- Top half of a two-blade folding propeller's hub: it keeps the blades on their pivots.
- Datum: rotor axis; z 0 at the tops of the lower hub's posts; mm.
- Lower hub: pivot posts at x ±7.6, 3.2 across at the top, with 1.4 pilots for 1.7 tapping screws, 6 long, head 3.2 across.
- Blades: eyes 8 across and 2.7 thick round the posts, upper faces at z −0.6. They must swing freely when the screws are tight.
- Centre: a screw with a 3.2 head, top at z −0.1, holds the hub to its shaft. A screwdriver must reach it with the plate on.
- At 6,800 rpm each blade, 0.9 g with its centre of mass 30 mm from the axis, pulls outward with about 14 N (estimate).
- Customers take it off to change blades.
- 400,000 a year.

The screws must clamp something other than the blades. The plate therefore lands on the post tops, and its two rings reach down 0.5 mm, to 0.1 mm above the blade eyes. Tight screws leave the blades free.

Each ring also has a recess that fits over its post with 0.13 to 0.2 mm of play, so the plate locates itself and ties the two posts together at the top. If it carried one blade's whole pull, the section beside the centre hole would see 14 / (4.9 × 1.8) = 1.6 MPa.

PA6 is tough enough for knocks and repeated screwing, and the shape moulds in a plain two-part tool. The outline is a rounded bar, 23.5 × 8.5 mm and 1.8 mm thick. Counterbores 0.8 mm deep sink the pivot screws' heads partly and leave 1 mm of floor under them. A 3.6 mm hole in the middle lets the screwdriver reach the shaft's screw.

The model, in CadQuery:

```python
"""Hub plate. The tops of the lower hub's posts, z 0 in the brief, lie at z 25.2 here."""

import math
import cadquery as cq

PLAY = 0.1
LARGE = dict(hole=1.9, well=3.6)
PIVOT_X = 7.6
HUB_L = 23.5
HUB_W = 8.5
HUB_T = 1.8
HUB_TOP = 27
PIVOT_D = 3.3
PIVOT_RING = 7.2
HEAD_SINK = 0.8
BLADE_Z = 23.25
BLADE_EYE_T = 2.7


def tan(degrees):
    return math.tan(math.radians(degrees))


def stud(at, d, z0, z1, draft):
    """A round boss or core pin, d across at z0, drafted toward z1."""
    h = abs(z1 - z0)
    return cq.Solid.makeCone(d / 2, d / 2 - h * tan(draft), h, cq.Vector(*at, z0), cq.Vector(0, 0, z1 - z0))


under, ring = HUB_TOP - HUB_T, BLADE_Z + BLADE_EYE_T / 2 + PLAY
plate = (
    cq.Workplane("XY", origin=(0, 0, under))
    .slot2D(HUB_L, HUB_W)
    .extrude(HUB_T)
    .faces(">Z")
    .edges()
    .fillet(0.6)
)
for x in (PIVOT_X, -PIVOT_X):
    plate = plate.union(cq.Workplane(obj=stud((x, 0), PIVOT_RING, under, ring, 10)))
    plate = plate.cut(cq.Workplane(obj=stud((x, 0), PIVOT_D + 0.15, ring, under, 5)))

result = (
    plate.faces(">Z")
    .workplane(origin=(0, 0, HUB_TOP))
    .hole(LARGE["well"])
    .pushPoints([(PIVOT_X, 0), (-PIVOT_X, 0)])
    .cboreHole(LARGE["hole"], LARGE["well"], HEAD_SINK)
)
```
